A servo drives a locker door's crank through a shelf, and this hub joins them. The servo may bring torque only; the hub must take all tilt and thrust. Heights are from the shelf's crank side, z = 0.

The shelf is 3 mm thick, with a plain bush of 14 mm bore in it; the bush's 22 mm flange lies on the servo's side, down to z = −4. On the crank's side an acetal ring, 22 mm across, fills z 0 to 4. The crank, 5 mm thick, lies on it from 4 to 9; its hole will be cut to suit you, and a washer goes on top.

The servo's disc ends at z = −11. From it rise an 8 mm boss, 2 mm high, and four pins, 4 mm in diameter and 4.5 mm high, on a 16 mm circle. Peak torque is 4.1 N m, over 100°. The shelf's coating will take up about 0.14 mm. 800 a year.

Running in a plain bush and wiped by a damp cloth now and then, the hub suits 303 stainless: it turns well and needs no coating on its journal.

The journal is 13.98 mm. Below the shelf it grows to a 22 mm collar, as wide as the bush's flange, which stops upward pull; the acetal ring stops the other way. End play is 0.4 mm, so about 0.26 remains after coating.

From z = 4 up, two flats 10 mm apart are milled. The crank sits on the shoulders they leave, and cannot slip. The hub ends at 8.7, so 0.3 below the crank's face, and a screw in its M6 thread clamps the crank, not the hub.

In the collar, four 4.1 mm sockets take the pins: 4.1 / (4 × 0.008) = 128 N each. They are loose, and 0.6 mm stays free at the servo's disc, so no tilt reaches it.

The part in FreeCAD (millimetres):

```python
"""Crank hub. The shelf takes its tilt and thrust. Four pins on the servo's horn slide in its sockets, and bring it torque only."""

import math
import FreeCAD as App
import Part
from FreeCAD import Vector

SHELF_T = 3
LINK_T = 5
LINK_LIFT = 4
CRANK_HUB_D, CRANK_HUB_FLATS, CRANK_HUB_FLANGE, DOOR_STANDOFF, DRIVE_PIN = 14, 10, 22, 10, (2.1, 4, 2.5)  # the crank's own bearing in the shelf
CRANK_END_PLAY = 0.4  # at its bush's flange, before the shelf is coated
XM430 = dict(horn_h=2, circle=16)
HORN_BOSS = 8
FAR = 1200


def block(xs, ys, zs):
    """A box between the given limits."""
    return Part.makeBox(*(abs(b - a) for a, b in (xs, ys, zs)), Vector(min(xs), min(ys), min(zs)))


def boss(d, z0, z1, spots=((0, 0),)):
    """Cylinders along the z of each spot."""
    return [Part.makeCylinder(d / 2, z1 - z0, Vector(x, y, z0)) for x, y in spots]


def lathe_section(*points):
    """Half section through (diameter, z) points."""
    corners = [Vector(d / 2, 0, z) for d, z in points]
    return Part.Face(Part.makePolygon(corners + corners[:1]))


def ring(radius, count, start=45):
    return [(radius * math.cos(a), radius * math.sin(a)) for a in (math.radians(start + 360 * k / count) for k in range(count))]


DOOR_HORN_Z = XM430["horn_h"] - DOOR_STANDOFF - SHELF_T
HUB_FOOT, HUB_COLLAR, HUB_TOP = DOOR_HORN_Z + 0.6, -SHELF_T - 1 - CRANK_END_PLAY, LINK_LIFT + LINK_T - 0.3
HUB_OUTLINE = [(CRANK_HUB_D - 1, HUB_TOP), (CRANK_HUB_D - 0.02, HUB_TOP - 0.5), (CRANK_HUB_D - 0.02, HUB_COLLAR), (CRANK_HUB_FLANGE, HUB_COLLAR), (CRANK_HUB_FLANGE, HUB_FOOT)]
PIN_SOCKET, BOSS_SOCKET = (DRIVE_PIN[1] + 0.1, 4.5), (HORN_BOSS + 0.5, 2)


def horn_screws(servo):
    return ring(servo["circle"] / 2, 4)


hub = lathe_section((0, HUB_TOP), *HUB_OUTLINE, (0, HUB_FOOT)).revolve(Vector(0, 0, 0), Vector(0, 0, 1), 360)
for side in (-1, 1):
    hub = hub.cut(block((-FAR, FAR), (side * CRANK_HUB_FLATS / 2, side * FAR), (LINK_LIFT, FAR)))
for hole in boss(6, HUB_FOOT - 1, HUB_TOP + 1):
    hub = hub.cut(hole)
for (d, depth), spots in ((PIN_SOCKET, horn_screws(XM430)), (BOSS_SOCKET, [(0, 0)])):
    for socket in boss(d, HUB_FOOT, HUB_FOOT + depth, spots):
        hub = hub.cut(socket)

result = hub.removeSplitter()
Part.show(result)
```
